- Background: finished pre-rolls, about 105 mm long, drop onto eight hinged flaps. Shut, a flap passes its piece on to a chute; tipped, it drops it down a duct. Everything lies on a 30° slope. Measure along the slope from the hinge axis, and square to it.
- Lanes are 60 mm apart, with a flap in each.
- The chute's upper end is 113 mm downhill of the axis; its groove's underside is 25 mm above the axis. A bar under it ends 115 mm from the axis.
- A hub, 8 mm wide and 36 mm long, is fixed under the flap, centred on the axis, with its top 25 mm above it.
- The flap tips 50°, downhill end downward, at 300°/s with 0.6 Nm.
- A landing piece must not roll into the next lane.
- Contact with the product; wiped with alcohol. 200 a year.

A deep vee keeps a rolling piece in its lane. Folded from 1.5 mm 304, it has a 10 mm floor and flanks rising 27 mm, and is 57 mm wide, which leaves 3 mm to the next flap. It is 130 mm long, enough for the 105 mm piece, and needs just two bends.

The lip ends 107 mm from the axis. Its floor swings on a radius of √(107² + 25²) = 110 mm, so it clears the chute and its bar by about 5 mm. The top of an uncut flank would swing on 119 mm and hit. The laser therefore cuts both flanks back on a slant, by 12 mm at the rim.

The flap weighs about 0.12 kg with its centre 55 mm from the axis, so holding it takes about 0.06 Nm of the 0.6 available. The hub is welded under the floor.

CAD program (CadQuery, mm):

```python
"""Reject flap."""

import math
import cadquery as cq

TROUGH_W = 59
TROUGH_T = 1.5
TROUGH_FLOOR = 10
GATE_L = 130
FLAP_H = 27


def make_reject_flap():
    """A deep vee, which keeps each pre-roll in its lane as it lands; the flanks are cut back at the lip to swing past the chute.

    y runs uphill from the lip, which lies 107 downhill of the hinge axis; z = 0 is the floor's underside, 25 above the axis.
    """
    root, rim = TROUGH_FLOOR / 2, TROUGH_W / 2 - 1
    bend = math.atan2(FLAP_H, rim - root)
    c, s = math.cos(bend), math.sin(bend)
    inner_root = root - TROUGH_T * math.tan(bend / 2)
    inner_rim = (rim - TROUGH_T * s, FLAP_H + TROUGH_T * c)

    part = (
        cq.Workplane("XZ")
        .polyline(
            [
                (-rim, FLAP_H),
                (-root, 0),
                (root, 0),
                (rim, FLAP_H),
                inner_rim,
                (inner_root, TROUGH_T),
                (-inner_root, TROUGH_T),
                (-inner_rim[0], inner_rim[1]),
            ]
        )
        .close()
        .extrude(-GATE_L)
    )
    # outside, then inside of the bends
    part = part.faces("<Z").edges("|Y").fillet(2 * TROUGH_T)
    part = (
        part.edges("|Y")
        .edges(cq.selectors.BoxSelector((-root, -1, TROUGH_T - 0.1), (root, GATE_L + 1, TROUGH_T + 0.1)))
        .fillet(TROUGH_T)
    )

    flank = cq.Plane(origin=(root, 0, 0), xDir=(c, 0, s), normal=(-s, 0, c))
    notch = cq.Workplane(flank).polyline([(6, 0), (40, 0), (40, 14)]).close().extrude(3, both=True)
    return part.cut(notch).cut(notch.mirror("YZ"))


result = make_reject_flap()
```
